In a clockwork toy this piece lets the knob wind the spring while the gears stand still, then passes the spring's torque to the main gear. Distances along the shaft are from the toy's centre plane, positive toward the gear.
- Shaft: 1.5 mm, knurled, fixed to this piece.
- Main gear: loose on the same shaft, with a recess from 1.0 to 2.3 mm. Its wall has 12 catches, radius 5.4 mm at the bottom and 4.95 mm at the crests, each with one radial face and a ramp.
- Partition: from -0.4 to 0.4 mm, with a 5.5 mm hole.
- Spring: strip 0.1 × 4.8 mm, inner coil 4.4 mm across, ending in a hook of 0.5 mm radius. Its chamber ends at -5.5 mm.
- Torque: 11.8 N mm wound, about 20 when overwound; children will also force the knob backward.
- Quantity: 50,000 a year.

Ratchet, hub and spring core can be one moulding if the material is springy and slides well, so I choose acetal.

Two curved clicks, 0.9 mm thick and 1.4 mm wide, sweep 130° each. Being opposite, both drop into catches together and share the torque. Their tips are moulded at 5.55 mm radius, 0.15 mm beyond the catches, so they press in. Passing a crest bends them 0.6 mm; on an arc of 130° and 4.4 mm mean radius that is roughly 1 percent strain. Each click drives as a strut. Its back lies 0.1 mm inside the crests, so when the knob is forced backward it leans on them instead of buckling.

A 5 mm hub passes the partition with 0.25 mm all round. Beyond it the core is 4.4 mm across and 5 mm long, with a 1 mm slit whose rounded lip takes the hook. The bore is 1.45 mm, a press fit on the knurl. A flat at the click's root keeps the gate's scar off the catches.

CAD program (build123d, mm):

```python
"""Clutch. Two springy clicks for the main gear, and the slit core on which the spring winds"""

from math import asin, cos, degrees, hypot, radians, sin
from build123d import *

LEAD = 0.3  # lead-in of the bore, and rounding of the clicks' inner corners
PINION = 9
MAIN_TEETH = 36
LEG_ANGLE = 50
CASE_W = 13
WALL = 1
PARTITION_T = 0.8
BEARING_L = 1.5
TIGHT = 0.05
END_PLAY = 0.15  # at each end of the other gears' shafts
PLAY = 0.1  # small reliefs and lead-ins, and each axial gap on the winding shaft
WHEEL_T, LAYER_GAP = 1.2, 0.4
MAIN_WEB = 0.8
CATCH_R = 5.4
CATCH_DEPTH = 0.45
CATCH_LAND = 4
CLICK_T, CLICK_W, CLICK_SWEEP, CLICK_ROOT, CLICK_RAMP = 0.9, 1.4, 130, 25, 17
CLICK_BACK = 0.1  # inside the catches' crests: when the knob is forced backward, each click leans on them as an arch
CLICK_PRESS = 0.15  # the clicks are moulded wider than the catches, and press into them
CLICK_R = CATCH_R - CATCH_DEPTH - CLICK_BACK
CLICK_AT = 90 - CLICK_SWEEP - CLICK_ROOT / 2  # of the first click's tip; its root lies on +y
CLUTCH_HUB, CORE_D, SLIT_W = 5, 4.4, 1
STRIP_T = 0.1
HOOK_R = 0.5
NOTCH_ANGLE = -10
SHAFT_D = 1.5  # the wire of the winding shaft


def polar(radius, angle):
    return Vector(radius * cos(radians(angle)), radius * sin(radians(angle)))


MAIN_TURN = LEG_ANGLE * (1 + PINION / MAIN_TEETH)  # each tooth faces a gap of its mate
OUTER, FLOOR, SPLIT = CASE_W / 2, CASE_W / 2 - WALL, PARTITION_T / 2  # faces of a case half and of the partition
THRUST = OUTER - BEARING_L  # inner face of the bearing bosses
FAR = THRUST - 2 * END_PLAY - WHEEL_T  # inner face of the wheels next to the wall
NEAR = FAR - LAYER_GAP  # outer face of the wheels next to the partition
RECESS = NEAR - MAIN_WEB
COIL_R = (CORE_D + STRIP_T) / 2
TAB_OFFSET = (SLIT_W - STRIP_T) / 2  # the spring's inner end lies on one wall of the slit
HOOK_ANGLE = degrees(asin((TAB_OFFSET + HOOK_R) / (COIL_R - HOOK_R)))
SLIT_ANGLE = 180 + HOOK_ANGLE  # from the spring's outer end


def level(z):
    return Plane.XY.offset(z)


def rod(diameter, start, end, lead=0.0, mode=Mode.ADD):
    """A round length along z; lead chamfers its end."""
    way, r = (1 if end > start else -1), diameter / 2
    tip = [(r, end - way * abs(lead)), (r - lead, end)] if lead else [(r, end)]
    profile = Face(Wire.make_polygon([(x, 0, z) for x, z in [(0, start), (r, start), *tip, (0, end)]]))
    add(Solid.revolve(profile, 360, Axis.Z), mode=mode)


def bore(diameter, start, mouth, lead=LEAD):
    """A hole along z, with a lead-in at its mouth."""
    rod(diameter, start, mouth, -lead, Mode.SUBTRACT)


inner, tip, root = CLICK_R - CLICK_T, CATCH_R + CLICK_PRESS, CLICK_SWEEP + CLICK_ROOT
with BuildPart() as clutch:
    with BuildSketch(level(RECESS - 2 * PLAY)):
        Circle(CLUTCH_HUB / 2)
        for at in (CLICK_AT, CLICK_AT + 180):
            with BuildLine():
                Polyline(polar(inner, at), polar(tip, at), polar(tip, at + CATCH_LAND), polar(CLICK_R, at + CLICK_RAMP))
                CenterArc((0, 0), CLICK_R, at + CLICK_RAMP, CLICK_SWEEP - CLICK_RAMP)
                Line(polar(CLICK_R, at + CLICK_SWEEP), polar(CLICK_R, at + root))  # a flat keeps the gate's scar clear of the catches
                Polyline(polar(CLICK_R, at + root), polar(CORE_D / 2, at + root), polar(CORE_D / 2, at + CLICK_SWEEP), polar(inner, at + CLICK_SWEEP))
                CenterArc((0, 0), inner, at, CLICK_SWEEP)
            make_face()
        fillet(vertices().filter_by(lambda v: abs(hypot(v.X, v.Y) - inner) < PLAY), LEAD)
    extrude(amount=-CLICK_W)
    rod(CLUTCH_HUB, -SPLIT, RECESS - PLAY)
    with BuildSketch(level(-SPLIT).rotated((0, 0, NOTCH_ANGLE + SLIT_ANGLE - MAIN_TURN))):  # the spring hooks round one lip of the slit
        Circle(CORE_D / 2)
        Rectangle(CORE_D, SLIT_W, align=(Align.MIN, Align.CENTER), mode=Mode.SUBTRACT)
        fillet(vertices().group_by(Axis.X)[-1], HOOK_R - STRIP_T / 2)
    extrude(amount=SPLIT + PLAY - FLOOR)
    bore(SHAFT_D - TIGHT, -FLOOR, RECESS - PLAY)

result = clutch.part
```
